A removable pump tower stands in a shallow plastic well on top of an instrument. Its front is screwed down; its rear only hooks in. Design the fixed piece that it hooks under.

- The well's floor is 3.5 mm ABS over a steel roof. An M4 clinch nut in the roof lies under a 4.5 mm hole in the floor.
- The tower's heel is a 10 mm thick aluminium plate with an open slot 9.8 mm wide. It slides in horizontally by 13.5 mm and rests on the floor.
- It must slide in by hand, yet have no more than about 0.2 mm of lift.
- If the tower is knocked, the heel pulls up with about 100 N.
- Liquid may stand in the well, and none may reach the hole. Nylon sealing washers, 9 mm across and 0.8 mm thick, are in stock.
- Needed: 1,200 a year.

A plain shouldered stud does this: a 9 mm shank for the 9.8 mm slot, and a 14 mm head that laps the slot by about 2 mm on each side. An M4 screw passes through its 4.5 mm bore into the clinch nut.

The shank's length sets the fit. The stud stands on one 0.8 mm sealing washer, so the shank is 9.35 mm long: 0.8 + 9.35 - 10 leaves 0.15 mm over the heel. A chamfer under the head's rim leads the heel in. The shank's end is as wide as the washer and presses all of it against the floor; a second washer under the screw's head closes the bore from above.

The head is 2 mm thick. At 100 N it shears over π x 9 x 2 = 57 mm², under 2 MPa, so aluminium is ample. It is turned from 6061 bar and parted off, and the head is faced in a second chucking.

CAD program (CadQuery, mm):

```python
"""Tower stud."""

import cadquery as cq

CLEAR = {2.5: 2.9, 3: 3.4, 4: 4.5}
LEAD_IN = 0.5
PLATE = 10
WASHER_T = 0.8
STUD_D = 9
STUD_HEAD = (14, 2)
STUD_LONG = PLATE + 0.15 - WASHER_T

result = (
    cq.Workplane("XY")
    .circle(STUD_D / 2)
    .extrude(STUD_LONG)
    .union(
        cq.Workplane("XY", origin=(0, 0, STUD_LONG))
        .circle(STUD_HEAD[0] / 2)
        .extrude(STUD_HEAD[1])
        .faces("<Z")
        .chamfer(LEAD_IN)
    )
    .cut(cq.Workplane("XY").circle(CLEAR[4] / 2).extrude(STUD_LONG + STUD_HEAD[1]))
)
```
